For a turtle-shaped swimming robot, a cover over the opening in its back through which the electronics box and its plugs are reached.

- Datum: centre of the opening, x forward, in mm.
- The recess in the deck is 179.6 × 134.6 with corners of R22.3, and 3 deep. A ledge about 5 wide runs round it.
- The deck is curved. Its crown stands 37 above the hull's middle plane at the rear edge, 50 at the centre and 59 at the front edge, and falls about 2 toward the sides.
- Four M3 threads lie square to the deck at (±84.5, 0) and (−4, ±62).
- The outside must be flush, apart from a low crest along the middle, as on a turtle's back.
- Fresh water on both sides, so there is no pressure to hold; trapped air must get out.
- Quantity: one a year.

With water on both sides the hatch only has to keep its shape, so 3 mm of printed PLA is enough, and that just fills the recess. It follows the deck's curve inside and out. It is printed crest up on supports, which keeps their marks on the hidden face, and is then sealed with epoxy.

The plate is 178.6 × 133.6, which leaves 0.5 all round. Coating on the hatch and in its recess takes up part of that gap.

Four countersunk screws sit flush, each square to the surface at its own place. Their holes are drawn 4 so that an M3 screw still passes after printing and coating. The crest is a ridge up to 5 high with four steps, printed in one with the plate. A 3 mm hole just left of it lets air out from under the hatch, but not all of it. The deck rises forward, so with the robot level the underside at the front of the opening stands about 8.5 above the hole, and that hole alone would leave air there. A second 3 mm hole at (74, 0), between the end of the crest and the front screw, lets it out; only a film less than 0.6 deep stays ahead of it.

CAD program (build123d, mm):

```python
"""Main hatch. The opening's centre is at x = -25, y = 0; z = 0 is the hull's middle plane."""

import math
from bisect import bisect
from functools import cache
from build123d import *

BOTH = (1, -1)
M3_CSK = 6.8
COVER_CLEAR = 4
HULL_ROWS = [(-250, 40, 4, 2.4), (-246, 44, 9, 2.4), (-237, 52, 14, 2.5), (-222, 64, 18, 2.6), (-190, 85, 25, 2.7), (-153, 109, 31, 2.8),
             (-107, 133, 38, 2.8), (-60, 152, 45, 2.7), (-15, 164, 51, 2.7), (32, 169, 57, 2.6), (68, 165, 59, 2.5), (100, 153, 57, 2.5),
             (128, 131, 53, 2.5), (152, 96, 48, 2.4), (175, 56, 43, 2.2), (198, 39, 40, 2), (221, 39, 42, 2), (248, 44, 47, 2),
             (276, 43, 46, 2), (304, 34, 37, 2), (327, 22, 24, 2), (341, 11, 12, 2), (346, 6, 6, 2), (348, 2, 2, 2)]
HULL_STATIONS = [-250, -248, -244, -237, -226, -210, *range(-190, 91, 20), *range(105, 211, 15), *range(230, 311, 20), 324, 334, 341, 345, 347, 348]
BELLY = max(row[2] for row in HULL_ROWS)
HATCH_WALL = 3
VENT_D = 3
MAIN_HATCH_X, MAIN_HATCH_L, MAIN_HATCH_W, MAIN_HATCH_R = -25, 179, 134, 22
HATCH_SCREW_IN = 5
HATCH_EASE = 0.2  # off each hatch's edge, for the seal coat on it and in its recess
MAIN_HATCH_SCREWS = [(MAIN_HATCH_X + s * (MAIN_HATCH_L / 2 - HATCH_SCREW_IN), 0) for s in BOTH] + [(-29, s * (MAIN_HATCH_W / 2 - HATCH_SCREW_IN)) for s in BOTH]
MAIN_RIDGE = [(-92, 1, 0.3), (-76, 7, 3.5), (-54, 8, 2.6), (-52, 8, 5), (-25, 8, 2.6), (-23, 8, 5), (1, 8, 2.6), (3, 8, 5), (24, 6, 2), (26, 6, 4), (42, 1, 0.3)]  # x, width, height
MAIN_VENTS = [(-20, 6.5), (49, 0)]  # x, y: just left of the crest, and ahead of it, where the deck is higher


def hull_size(x):
    """Half width, half height and fullness at x, on a smooth curve through the rows that never overshoots them."""
    rows = HULL_ROWS
    k = min(max(bisect([row[0] for row in rows], x) - 1, 0), len(rows) - 2)
    step = rows[k + 1][0] - rows[k][0]
    t = (x - rows[k][0]) / step

    def slope(i, column):
        rates = [(rows[j + 1][column] - rows[j][column]) / (rows[j + 1][0] - rows[j][0]) for j in (max(i - 1, 0), min(i, len(rows) - 2))]
        return 2 * rates[0] * rates[1] / sum(rates) if rates[0] * rates[1] > 0 else 0

    return [(1 + 2 * t) * (1 - t) ** 2 * rows[k][c] + t * (1 - t) ** 2 * step * slope(k, c)
            + t * t * (3 - 2 * t) * rows[k + 1][c] + t * t * (t - 1) * step * slope(k + 1, c) for c in (1, 2, 3)]


def deck_z(x, y):
    """Height of the hull's top above its middle plane."""
    width, height, fullness = hull_size(x)
    return height * (1 - (abs(y) / width) ** fullness) ** (1 / fullness)


def on_deck(x, y):
    """A place on the hull's top, with z square to the surface."""
    normal = ((deck_z(x - 3, y) - deck_z(x + 3, y)) / 6, (deck_z(x, y - 3) - deck_z(x, y + 3)) / 6, 1)
    return Plane((x, y, deck_z(x, y)), z_dir=normal).location


def hull_section(x, wall):
    """The hull's outline across x, or that of the room inside a wall."""
    width, height, fullness = hull_size(x)
    behind, ahead = hull_size(x - 1), hull_size(x + 1)
    width -= wall * math.hypot(1, (ahead[0] - behind[0]) / 2)
    height -= wall * math.hypot(1, (ahead[1] - behind[1]) / 2)
    turns = [k * math.pi / 16 for k in range(17)]
    reach = [(abs(math.cos(t)) ** fullness + abs(math.sin(t)) ** fullness) ** (-1 / fullness) for t in turns]
    halves = []
    for up in BOTH:
        points = [Vector(x, up * width * r * math.cos(t), up * height * r * round(math.sin(t), 9)) for t, r in zip(turns, reach)]
        rise = Vector(0, 0, up * height * math.pi / 16)
        halves.append(Edge.make_spline(points, [rise, -rise], parameters=list(range(17)), scale=False))
    return Wire(halves)


@cache
def hull(wall=0, start=-250, end=348):
    """The outer form from start to end, or the room inside a wall."""
    return Solid.make_loft([hull_section(x, wall) for x in HULL_STATIONS if start <= x <= end])


def main_hatch_plan(grow=0):
    with BuildSketch() as plan:
        with Locations((MAIN_HATCH_X, 0)):
            RectangleRounded(MAIN_HATCH_L + 2 * grow, MAIN_HATCH_W + 2 * grow, MAIN_HATCH_R + grow)
    return plan.sketch


def ridge(rows):
    """A low crest along the middle of a hatch."""
    sections = []
    for x, width, height in rows:
        foot = deck_z(x, 0) - 1
        sections.append(Wire.make_polygon([(x, -width / 2 - 0.5, foot), (x, width / 2 + 0.5, foot), (x, 0.5, foot + 1 + height), (x, -0.5, foot + 1 + height)]))
    return Solid.make_loft(sections, ruled=True)


plan = main_hatch_plan(-HATCH_EASE)
crest = MAIN_RIDGE
screws = MAIN_HATCH_SCREWS
vents = MAIN_VENTS

with BuildPart() as lid:
    extrude(plan, BELLY + 10)
    add(hull(0, -250, 165), mode=Mode.INTERSECT)
    add(hull(HATCH_WALL, -226, 150), mode=Mode.SUBTRACT)
    add(ridge(crest))
    with Locations(*[on_deck(x, y) * Pos(0, 0, -0.3) for x, y in screws]):
        CounterSinkHole(COVER_CLEAR / 2, M3_CSK / 2, depth=2 * HATCH_WALL, counter_sink_angle=90)
    with Locations(*[on_deck(x, y) for x, y in vents]):
        Hole(VENT_D / 2)

result = lid.part
```
